This piece holds a bearing housing at the right height above its base plate, so that the sprocket on the housing's shaft meets a fixed chain.

The datum is the shaft's axis. The housing's flat foot lies 42 mm below it and is 46 mm wide across the shaft. It has two M12 threads, 60 mm apart along the shaft. The base plate's top lies 77 mm below the axis and has matching clearance holes; the screws come up from beneath. Along the shaft, the plate offers 160 mm.

When the brake snatches, the chain pulls the shaft sideways with up to 4 kN, square to its axis and 92 mm beyond the middle between the two threads. The height must not settle in use, because the sprocket's mesh depends on it. One per machine, 20 a year, in a dusty place.

The gap to fill is 77 − 42 = 35 mm. I use a solid block of S235 bright bar, 50 × 35 mm, sawn to 90 mm. Drawn bar is flat and parallel enough as bought, so neither seat needs milling. Being solid, it won't squash under the screws as a tube would.

Two 13.5 mm holes, 60 mm apart, let the M12 screws through from the plate into the housing. One pair of screws clamps all three pieces.

The 50 mm width covers the housing's foot and resists tipping. At the lower face the moment is 4 kN × 77 mm = 308 N m. About the block's edge, 25 mm from the screws, that asks 12.3 kN, or 6.2 kN a screw, which is modest for M12. The chain's offset also puts 4 × 122 / 60 = 8.1 kN sideways on the nearer screw. Friction won't hold that: an M12 8.8 screw clamps with about 40 kN, which at 0.15 between dry steel faces holds 6 kN, 2.1 kN too little. The housing would slip within the holes' clearance and work the screws loose. So the block has two reamed holes for hardened 8 mm dowel pins, at opposite corners, each 36 mm along and 15 mm across from its middle. They are drilled and reamed with the three pieces screwed together, through the plate and the block and 12 mm into the housing. I ask the designers of the plate and the housing to add these holes to their pieces. Pins 55 mm long then end inside the 10 mm plate and don't stand out beneath it. Even without friction, a pin then carries at most 4 × 128 / 72 = 7.1 kN, or about 140 MPa in shear. The joint still needs a check after brake tests.

CAD program (build123d, mm):

```python
"""Housing riser. x runs along the shaft, z up; the origin is the middle of the lower face, 77 mm below the shaft's axis."""

from types import SimpleNamespace as Sizes
from build123d import *

CLEAR = {4: 4.5, 5: 5.5, 6: 6.6, 8: 9, 10: 11, 12: 13.5, 16: 17.5}
HEAD_TOP = 2525
DRIVE_PLATE = Sizes(x=-120, y=690, l=160, w=250, t=10, screw_xs=(-150, -58), screws=220)
DRIVE_Z = 2612
HOUSING = Sizes(x=-158, l=121, od=96, nose=68, taper=25, lip=10, lip_d=44, flat=42, feet=(36, 96), foot_screw=12, screws=74, tap=14, drill=18)
RISER = Sizes(l=90, w=50, h=DRIVE_Z - HOUSING.flat - HEAD_TOP - DRIVE_PLATE.t, pin=8, pins=(72, 30))  # pins: how far apart the two dowel pins stand, along and across
l = RISER.l
w = RISER.w
t = RISER.h
holes = [*((x - sum(HOUSING.feet) / 2, 0, CLEAR[HOUSING.foot_screw]) for x in HOUSING.feet),
         *((end * RISER.pins[0] / 2, end * RISER.pins[1] / 2, RISER.pin) for end in (-1, 1))]  # H7, reamed together with the plate and the housing
corner = 0

with BuildPart() as flat:
    with BuildSketch() as outline:
        Rectangle(l, w)
        if corner:
            fillet(outline.vertices(), corner)
        for x, y, d in holes:
            with Locations((x, y)):
                Circle(d / 2, mode=Mode.SUBTRACT)
    extrude(amount=t)

result = flat.part
```
